An axial impeller in a pool cleaner moves 5 l/s upward at 2,800 rpm. It needs a duct round its blades, and a guard: with the filter basket out, a 12 mm test finger coming from the rear or the sides must not reach it.

Datum: the pump's axis, and z = 0 at the tops of four posts on the motor's lid, at x ±42 and y ±26 (rear is +y). The impeller is 74 mm across; its blade tips run from z 15 to 29. Above, the floor of a collecting tray lies at z 38, with a 76 mm hole, and rests on your part. Screws of 4.2 mm come down through the tray into the posts. Ribs on the lid, about 40 mm behind and beside the axis, reach up to z -6.5. Water arrives from all round below.

Chlorinated water. 30,000 pieces a year.

Tip clearance comes first, since water that slips back past the blades is lost. The ring is 76 mm inside at the top, like the tray's hole, and opens by 0.66 degrees a side downward so that it leaves the mould. Beside the blades that gives 1.1 to 1.25 mm. Its lower mouth is eased to lead the water in.

Four legs stand between posts and tray, 38 mm tall, each tied to the ring by a thin web. The tray's screws pass through them, so the shroud needs none of its own.

The guard is a row of 17 pins, 3 mm thick, hanging from the ring round the rear and the sides. The gaps are 7.4 to 7.8 mm. The pins end 1 mm above the lid's ribs, which close the space below. Pins block less of the inflow than a plate with holes, and draw straight out of the mould.

All of it is one ABS moulding in two halves, without slides.

The part in CadQuery (millimetres):

```python
"""Shroud. Its pins, with gaps under 8, keep a hand in the basket's opening from the impeller.

The brief's datum lies at (0, 50, 152) here; the axes point the same way."""

import math
import cadquery as cq

DRAFT = 0.6
CLEAR = 4.6
PUMP_Y = 50
RING_D, RING_Z, LEG_Z = 76, (162, 190), 152
GUARD_PINS = 17
GUARD_PITCH = 14.5
GUARD_Z = 146.5
LEGS = [(x, PUMP_Y + y) for x in (-42, 42) for y in (-26, 26)]
Z = cq.Vector(0, 0, 1)


def tan(degrees):
    return math.tan(math.radians(degrees))


def polar(r, degrees):
    return cq.Vector(r * math.cos(math.radians(degrees)), r * math.sin(math.radians(degrees)), 0)


def post(at, way, length, d, draft=DRAFT):
    """A round boss or core pin: d across at `at`, and growing along `way` by the draft."""
    return cq.Solid.makeCone(d / 2, d / 2 + length * tan(draft), length, cq.Vector(at), way)


(low, top), r = RING_Z, RING_D / 2
ease = (top - low) * tan(DRAFT)
shroud = (
    cq.Workplane("XZ", origin=(0, PUMP_Y, 0))
    .polyline([(r + ease + 1.4, low), (r + 3.2, low), (r + 3.2 - ease, top), (r, top), (r + ease, low + 2.5)])
    .close()
    .revolve(360, (0, 0, 0), (0, 1, 0))
)

pins = [cq.Vector(0, PUMP_Y, low) + polar(r + 3.3, 90 + GUARD_PITCH * (k - GUARD_PINS // 2)) for k in range(GUARD_PINS)]
for at in pins:
    for way, length in ((Z, 8), (-Z, low - GUARD_Z)):
        shroud = shroud.union(post(at, way, length, 3, -DRAFT))

for x, y in LEGS:
    reach = math.hypot(x, y - PUMP_Y)
    for way, z in ((Z, top), (-Z, LEG_Z)):
        shroud = shroud.union(post((x, y, low), way, abs(z - low), 10.2, -DRAFT))
    rib = (
        cq.Workplane(cq.Plane(origin=(0, PUMP_Y, low), xDir=(x, y - PUMP_Y, 0), normal=(0, 0, 1)))
        .center((r + 2 + reach) / 2, 0)
        .rect(reach - r - 2, 2.6)
        .workplane(offset=top - low)
        .rect(reach - r - 2 - 2 * ease, 2.6 - 2 * ease)
        .loft(combine=True)
    )
    shroud = shroud.union(rib)
    for way in (Z, -Z):
        shroud = shroud.cut(post((x, y, (LEG_Z + top) / 2), way, (top - LEG_Z) / 2, CLEAR))

result = shroud
```
